Body of a see-through prosthetic hand, 40 a year, used indoors. Datum: wrist face z 0, x toward the thumb, palm facing −y. Maximum width 85 mm.

Wrist: 28 mm spigot, 12 long, at (−1, 7); four M3 bolts around it on 36 × 14; 10 × 5.3 plug socket central.

Finger drives: 14.5 wide, 44 long, gears 15 behind, y −6.5 to 19.3. Fronts at x/z −27.4/76.5, −8.7/88, 8.8/98, 27.4/88; fanned −2.5, −1, 0, 2.5°; rolled 2, −1.5, −2.5, −6°. From each front: 3.44 mm knuckle pin at y 7, z 15.8; 2 mm pin at y 14, z 23.8 for a 3.6 mm coupler; finger cheeks 9.6 apart. Each drive pushes forward with 110 N. Its tang, y 6.5 to 10.8, ends 2.1 behind the front; two M2 screws from the back of the hand hold it, at x ±4.4, z −4.8 from the front, heads at y 19.

Thumb post: 7.5 mm sleeve at (10.5, −13), flange 9.2 × 4 below z 16.5, with a flat 3.9 from its axis toward the back.

Back: board 58 × 34 × 1 from y 21.9, z 36; cover 69 × 36 from z 41.5; two M2 inserts, 3 × 4, at x ±17.3, z 59 take the screws of both. A 4.8 mm cable enters from behind.

The works must be seen and all the seats must agree with each other, so the palm is one print in clear resin. The pivot holes are reamed afterwards.

The wrist block is 16.5 mm thick and keeps 3.5 mm of resin between the spigot's bore and each bolt hole. The bore is 28.2 mm wide, since 28 mm, the spigot's own size, would leave no play for the print's error. Nuts sit in hexagon pockets on its inner face, so the bolts clamp the block to the adaptor.

Behind the drives the side walls are 1.6 mm. Near the wrist, where the hand's bending collects, they are 0.5 mm thicker on the little finger's side and 2.8 mm on the thumb's.

Each drive lies in a pocket with 0.15 mm beside it, open to the palm. A tang at its front bears on the root of a knuckle lug, which takes the 110 N. The lug is 9.2 mm wide, so a finger has 0.2 mm on either side, and a 4 mm slot lets the coupler through. The outer wall leans over the little finger's pocket, so that pocket is also opened at an 8° slant.

The part in build123d (millimetres):

```python
"""Palm."""

import math
from functools import cache
from build123d import *

BOND = 0.1  # glue line round a pin or in a bay, as printed
BED = 0.15  # play beside a finger drive in its pocket; screws hold the drive, and no glue
SIDE_PLAY = 0.2  # beside each moving resin face
REAMED = 0.03  # on the diameter of a reamed seat
LEAD_IN = 0.3
FINGERS = {
    "little": (-27.4, 76.5, -2.5, 2, 9, 34),
    "ring": (-8.7, 88, -1, -1.5, 13, 41),
    "middle": (8.8, 98, 0, -2.5, 13, 43),
    "index": (27.4, 88, 2.5, -6, 13, 41),
}
HOUSING_W, HOUSING_L, HOUSING_TOP, HOUSING_R = 14.5, 44, -6.5, 2
CAP_L, CAP_BACK = 7.5, 6.5
LAND_D = 8.5
SLIDE_PLAY = 0.05
TANG_L, TANG_BACK, TANG_R, TANG_SEAT, TANG_SCREWS = 5.4, 10.8, 0.8, 19, (-4.4, 4.4)
TANG_Z = TANG_L / 2 - CAP_L
INSERT_D, INSERT_L = 3, 4
MODULE = 0.6
SCREW_TEETH = 16
MOTOR_TEETH = 24
MOTOR_Y = MODULE * (SCREW_TEETH + MOTOR_TEETH) / 2
ROD_D = LAND_D - SLIDE_PLAY
PIN_D = 2
KNUCKLE = (7, 15.8)
ANCHOR = (KNUCKLE[0] + 7, KNUCKLE[1] + 8)
KNUCKLE_LUG_HOLE = 3.5
LUG_W, LUG_R, LUG_NOSE_R, LUG_BACK = 9.2, 4, 3.6, 20.5
COUPLER_W = 3.6
FINGER_EYE = 4.4  # both eyes of a finger's coupler, which bear the drive's peak in a closed fist
SLOT_W, FINGER_EYE_ROOM = COUPLER_W + 2 * SIDE_PLAY, FINGER_EYE + 2 * SIDE_PLAY
PALM_ROWS = [(0, -25, 23, -26.5, 23.2, -9, 23.5, 10, 12), (5, -26.2, 23.5, -28, 23.8, -9, 23.7, 10, 12), (10, -26.8, 23.2, -30, 23.6, -8.8, 24.2, 7, 13), (16, -28.8, 24.6, -35.6, 25.5, -8.6, 25.6, 3, 14),
             (21, -31.6, 29, -39, 30.5, -8.5, 26.8, 1, 14), (28, -33.8, 33, -38.6, 36, -8.5, 27.6, 1, 11), (36, -35, 35.2, -37.6, 38, -8.5, 27.8, 1, 8), (52, -35.8, 35.8, -37.6, 38.2, -8.5, 27.8, 1, 8),
             (70, -36.2, 36.6, -38, 38.6, -8.5, 27.8, 1, 8), (83, -36.4, 36.8, -38, 38.6, -8.5, 24.2, 1, 9), (99, -36.4, 36.8, -38, 38.6, -8.5, 21.5, 1, 9)]
PALM_FRONT = [(-40, 75.5), (-18.4, 76.3), (-16.9, 80), (-16.9, 87), (-0.7, 87.3), (0.4, 97), (17.8, 97), (20.4, 87.6), (36, 87), (40, 82)]
PALM_WALL, PALM_RIM, WRIST_L = 1.6, -5, 16.5
HAUNCH, HAUNCH_Z = (0.5, 2.8), (22, 32)  # the flaring side walls are so much thicker at the wrist, and taper between these heights
LITTLE_WAY_IN = 8  # its gear goes in at a slant, under the leaning wall
LEDGE_L, LEDGE_W, FLOOR_Y = 3, 1.5, 20.45  # a ledge backs each actuator, and a floor ties the pockets' walls together
SADDLES, WALL_WINDOW = (-39, -10), (5.5, -30, 24, 12)  # between its saddles a pocket is relieved, and the middle one's walls have a window: y, z, length, width
WRIST_AT, WRIST_CUP_D, WRIST_CUP_L = (-1, 7), 28.2, 13  # the spigot is 28 wide, and the rest is play for the print's error
WRIST_BOLTS, WRIST_BOLT_HOLE, WRIST_NUT = (36, 14), 3.4, (5.7, 2.8)
WRIST_SOCKET = (10, 5.3, 7)
BOARD_W = 58
BOARD_T = 1
BOARD_Y = 21.9
BOARD_Z = 36
BOARD_SCREWS = [(-17.3, 59), (17.3, 59)]
COVER_W = 69
COVER_Z = (41.5, 77.5)
COVER_IN = 26.2
COVER_Y = BOARD_Y + BOARD_T
CABLE_WAY = 7.4
THUMB_CABLE_D, INLET_AT, INLET_W, INLET_SLANT, TIE_OUT = 4.8, (12, 20.5), 8.2, 45, 5.4  # a slot in the wrist block passes the thumb's cable with its plug
SWIVEL_AT = (10.5, -13)
SLEEVE_FLANGE_D, SLEEVE_FLANGE, SLEEVE_FLAT, SLEEVE_BODY_D, BOSS_R = 9.2, 4, 3.9, 7.5, 5.9
UP = (Align.CENTER, Align.CENTER, Align.MIN)
INLET = Pos(*INLET_AT, WRIST_L) * Rot(INLET_SLANT, 0, 0)


def polar(r, angle, at=(0, 0)):
    return at[0] + r * math.cos(math.radians(angle)), at[1] + r * math.sin(math.radians(angle))


def even(rows, count):
    """Rows at even steps, on curves that pass through the given ones and never overshoot them."""
    steps = [math.hypot(b[0] - a[0], max(abs(v - u) for u, v in zip(a[1:4], b[1:4]))) for a, b in zip(rows, rows[1:])]
    rates = [[(v - u) / h for u, v in zip(a, b)] for a, b, h in zip(rows, rows[1:], steps)]
    slopes = [rates[0], *([2 * p * q / (p + q) if p * q > 0 else 0 for p, q in zip(a, b)] for a, b in zip(rates, rates[1:])), rates[-1]]
    out = []
    for i in range(count):
        s, k = i * sum(steps) / (count - 1), 0
        while k < len(steps) - 1 and s > steps[k]:
            s, k = s - steps[k], k + 1
        t, h = s / steps[k], steps[k]
        out.append([(1 + 2 * t) * (1 - t) ** 2 * a + t * (1 - t) ** 2 * h * p + t * t * (3 - 2 * t) * b + t * t * (t - 1) * h * q for a, b, p, q in zip(rows[k], rows[k + 1], slopes[k], slopes[k + 1])])
    return out


def lobes(plane, *circles):
    """The outline round circles (centre, radius), as a belt lies round pulleys."""
    with BuildSketch(plane) as outline:
        for centre, radius in circles:
            with Locations(centre):
                Circle(radius)
        make_hull()
    return outline.sketch


def outline(plane, *corners, radius=0):
    with BuildSketch(plane) as flat:
        with BuildLine():
            Polyline(*corners, close=True)
        make_face()
        if radius:
            fillet(flat.vertices(), radius)
    return flat.sketch


def disc(plane, centre, radius):
    with BuildSketch(plane) as flat:
        with Locations(centre):
            Circle(radius)
    return flat.sketch


def finger_frame(name):
    x, z, fan, arch, *_ = FINGERS[name]
    return Pos(x, 0, z) * Rot(0, fan, 0) * Rot(0, 0, arch)


def actuator_section(z, grow=0, top=HOUSING_TOP):
    half = HOUSING_W / 2 + grow
    with BuildSketch(Plane.XY.offset(z)) as flat:
        with BuildLine():
            FilletPolyline((-half, MOTOR_Y), (-half, top), (half, top), (half, MOTOR_Y), radius=HOUSING_R)
            ThreePointArc((half, MOTOR_Y), (0, MOTOR_Y + half), (-half, MOTOR_Y))
        make_face()
    return flat.sketch


@cache
def palm_body(wall=0):
    """The palm's skin; with a wall, the room inside it, open to the palm side."""
    sections = []
    for z, left, right, back_left, back_right, y0, y1, front, back in even(PALM_ROWS, 36):
        if wall:
            reach = 4 / (y1 - y0)
            little, thumb = (wall + more * min(max((HAUNCH_Z[1] - z) / (HAUNCH_Z[1] - HAUNCH_Z[0]), 0), 1) for more in HAUNCH)
            left, right = left + (left - back_left) * reach + little, right + (right - back_right) * reach - thumb
            back_left, back_right, y0, y1, front, back = back_left + little, back_right - thumb, y0 - 4, y1 - wall, 1, back - wall
        with BuildSketch(Plane.XY.offset(z)) as flat:
            Polygon((left, y0), (right, y0), (back_right, y1), (back_left, y1), align=None)
            corners = flat.vertices().group_by(Axis.Y)
            fillet(corners[0], front)
            fillet(flat.vertices().group_by(Axis.Y)[-1], back)
        sections.append(flat.sketch.face().outer_wire())
    return Solid.make_loft(sections)


@cache
def palm_hollow():
    """The room between the wrist block and the actuators' ends, where the gears turn and the cables fold."""
    ends = [z - HOUSING_L - LEDGE_L for _, z, *_ in FINGERS.values()]
    steps = (-45, -22.5, -4, 22.5, 45)
    with BuildPart() as hollow:
        extrude(outline(Plane.XZ, (-45, WRIST_L), *((x, z) for k, z in enumerate(ends) for x in steps[k:k + 2]), (45, WRIST_L)), amount=40, both=True)
        add(palm_body(PALM_WALL), mode=Mode.INTERSECT)
        with Locations((0, BOARD_Y, BOARD_Z + 1)):
            Box(100, 20, 60, align=(Align.CENTER, Align.MIN, Align.MIN), mode=Mode.SUBTRACT)
    return hollow.part


@cache
def knuckle_lug():
    with BuildPart() as lug:
        extrude(lobes(Plane.YZ, (KNUCKLE, LUG_R), (ANCHOR, LUG_NOSE_R), ((CAP_BACK + 1.4, -3), 1), ((LUG_BACK - 1, -3), 1)), amount=LUG_W / 2, both=True)
        extrude(disc(Plane.XY, (0, 0), ROD_D / 2 + LEAD_IN), amount=30, both=True, mode=Mode.SUBTRACT)
        extrude(outline(Plane.YZ, (0, KNUCKLE[1]), (KNUCKLE[0] + 1, ANCHOR[1] - FINGER_EYE_ROOM), (LUG_BACK, ANCHOR[1] - FINGER_EYE_ROOM), (LUG_BACK, 30), (0, 30)), amount=SLOT_W / 2, both=True, mode=Mode.SUBTRACT)
        for centre, d in ((KNUCKLE, KNUCKLE_LUG_HOLE), (ANCHOR, PIN_D + REAMED)):
            extrude(disc(Plane.YZ, centre, d / 2), amount=LUG_W, both=True, mode=Mode.SUBTRACT)
    return lug.part


@cache
def actuator_pocket():
    rear, front, half = -HOUSING_L - LEDGE_L - 1, TANG_L - CAP_L, HOUSING_W / 2 + BED
    with BuildPart() as pocket:
        extrude(Pos(0, -BED) * actuator_section(-HOUSING_L - BED, BED, -20), amount=HOUSING_L - CAP_L + 2 * BED)
        extrude(actuator_section(rear, -LEDGE_W, -20), amount=LEDGE_L + 2)  # the nose and the gear's hub pass between the ledges
        # the cap's back and its tang are seated
        extrude(outline(Plane.YZ, (-20, -CAP_L), (TANG_BACK, -CAP_L), (TANG_BACK, front), (CAP_BACK + TANG_R, front), (CAP_BACK, front + TANG_R), (CAP_BACK, 0), (CAP_BACK - 3, 3), (-20, 3)),
                amount=half, both=True)
        for x in TANG_SCREWS:
            extrude(disc(Plane.XZ, (x, TANG_Z), 1.1), amount=-TANG_SEAT)
            extrude(disc(Plane.XZ.offset(-TANG_SEAT), (x, TANG_Z), 2), amount=-12)
        # the cable runs under the floor, and rises behind the motor's gear
        extrude(outline(Plane.YZ, (MOTOR_Y, -CAP_L), (FLOOR_Y, -CAP_L), (FLOOR_Y, 2 - HOUSING_L), (COVER_Y, -HOUSING_L), (COVER_Y, rear), (MOTOR_Y, rear)), amount=CABLE_WAY / 2, both=True)
    return pocket.part


@cache
def pocket_relief():
    half, (rear, front) = HOUSING_W / 2 + BED, SADDLES
    with BuildPart() as relief:
        extrude(outline(Plane.XY.offset(rear), (-half, 0), (half, 0), (half, MOTOR_Y + half), (-half, MOTOR_Y + half), radius=HOUSING_R), amount=front - rear)
    return relief.part


def slanted_way():
    edge = polar(HOUSING_W / 2 + BED + 0.05, LITTLE_WAY_IN, (0, MOTOR_Y))
    with BuildPart() as wedge:
        extrude(outline(Plane.XY.offset(-HOUSING_L - BED), edge, (0, MOTOR_Y), (0, -14), polar(27, LITTLE_WAY_IN - 90, edge)), amount=HOUSING_L + 2 * BED - CAP_L)
        for back, length in ((TANG_BACK, TANG_L), (CAP_BACK + TANG_R, TANG_L + TANG_R), (CAP_BACK, CAP_L + 3)):
            corner = (HOUSING_W / 2 + 0.4, back)
            extrude(outline(Plane.XY.offset(-CAP_L), (LUG_W / 2 + 1, back), (LUG_W / 2 + 1, -14), polar(25, LITTLE_WAY_IN - 90, corner), corner), amount=length)
    return wedge.part


def wall_windows():
    y, z, length, width = WALL_WINDOW
    with BuildPart() as window:
        with BuildSketch(Plane.YZ):
            with Locations((y, z)):
                SlotOverall(length, width, rotation=90)
        extrude(amount=HOUSING_W, both=True)
    return window.part


def board_bay(y, low, high):
    half = BOARD_W / 2 + 0.3
    return outline(Plane.XZ.offset(-y), (-half, low), (half, low), (half, high), (-half, high))


def beyond_palm():
    return outline(Plane.XZ, *PALM_FRONT, (40, 105), (-40, 105))


def sleeve_flange(z, grow=0):
    """Its flat clocks the thumb's post in the palm."""
    with BuildSketch(Plane.XY.offset(z)) as flat:
        Circle(SLEEVE_FLANGE_D / 2 + grow)
        with Locations((0, SLEEVE_FLAT + grow)):
            Rectangle(SLEEVE_FLANGE_D, 2, align=(Align.CENTER, Align.MIN), mode=Mode.SUBTRACT)
    return flat.sketch


with BuildPart() as palm:
    add(palm_body())
    extrude(beyond_palm(), amount=40, both=True, mode=Mode.SUBTRACT)
    with Locations((FINGERS["little"][0], PALM_RIM, WRIST_L)):
        Box(80, 10, 90, align=(Align.MIN, Align.MAX, Align.MIN), mode=Mode.SUBTRACT)
    add(palm_hollow(), mode=Mode.SUBTRACT)
    for name in FINGERS:
        add(finger_frame(name) * pocket_relief(), mode=Mode.SUBTRACT)
    for at in BOARD_SCREWS:  # bosses of the inserts
        extrude(disc(Plane.XZ.offset(-BOARD_Y), at, INSERT_D + BOND), amount=BOARD_Y - MOTOR_Y)
    for name in FINGERS:
        add(finger_frame(name) * knuckle_lug())
        add(finger_frame(name) * actuator_pocket(), mode=Mode.SUBTRACT)
    add(finger_frame("little") * slanted_way(), mode=Mode.SUBTRACT)
    add(finger_frame("middle") * wall_windows(), mode=Mode.SUBTRACT)
    # seat of the back cover and the board
    with Locations((0, COVER_Y, COVER_Z[0])):
        Box(COVER_W, 10, COVER_Z[1] - COVER_Z[0], align=(Align.CENTER, Align.MIN, Align.MIN), mode=Mode.SUBTRACT)
    extrude(board_bay(BOARD_Y, BOARD_Z - 2, COVER_Z[1]), amount=BOARD_Y - COVER_IN, mode=Mode.SUBTRACT)
    extrude(outline(Plane.XZ.offset(-MOTOR_Y - 6), (-29, 29), (-15.5, 29), (-15.5, 42), (-22, 52), (-29, 52)), amount=MOTOR_Y + 7 - COVER_IN, mode=Mode.SUBTRACT)  # the little finger's cable leaves sideways
    for at in BOARD_SCREWS:
        extrude(disc(Plane.XZ.offset(-BOARD_Y), at, INSERT_D / 2 + BOND), amount=INSERT_L + 1.5, mode=Mode.SUBTRACT)
    # swivel boss, with the sleeve's seat
    x, y = SWIVEL_AT
    extrude(lobes(Plane.XY, (SWIVEL_AT, BOSS_R), ((x - 11, -5), 3), ((x + 5, -3), 3)), amount=WRIST_L - 0.6)
    extrude(Pos(x, y) * sleeve_flange(WRIST_L - SLEEVE_FLANGE, BOND), amount=SLEEVE_FLANGE, mode=Mode.SUBTRACT)
    extrude(disc(Plane.XY, SWIVEL_AT, (SLEEVE_BODY_D + REAMED) / 2), amount=WRIST_L, mode=Mode.SUBTRACT)
    with BuildSketch(Plane(INLET).offset(TIE_OUT)):
        SlotOverall(INLET_W, THUMB_CABLE_D + 2 * BOND)
    extrude(amount=-22, mode=Mode.SUBTRACT)
    with Locations(WRIST_AT):
        Cylinder(WRIST_CUP_D / 2, WRIST_CUP_L, align=UP, mode=Mode.SUBTRACT)
        Cone(WRIST_CUP_D / 2 + 0.5, WRIST_CUP_D / 2, 0.5, align=UP, mode=Mode.SUBTRACT)
        Box(WRIST_SOCKET[0] + 2 * BOND, WRIST_SOCKET[1] + 2 * BOND, WRIST_L + 1, align=UP, mode=Mode.SUBTRACT)
    with BuildSketch(Plane.XY.offset(WRIST_L)):
        with Locations(WRIST_AT), GridLocations(*WRIST_BOLTS, 2, 2):
            RegularPolygon(WRIST_NUT[0] / 2, 6, major_radius=False, rotation=30)
    extrude(amount=-WRIST_NUT[1], mode=Mode.SUBTRACT)
    with Locations(WRIST_AT), GridLocations(*WRIST_BOLTS, 2, 2):
        Cylinder(WRIST_BOLT_HOLE / 2, WRIST_L, align=UP, mode=Mode.SUBTRACT)

result = palm.part
```
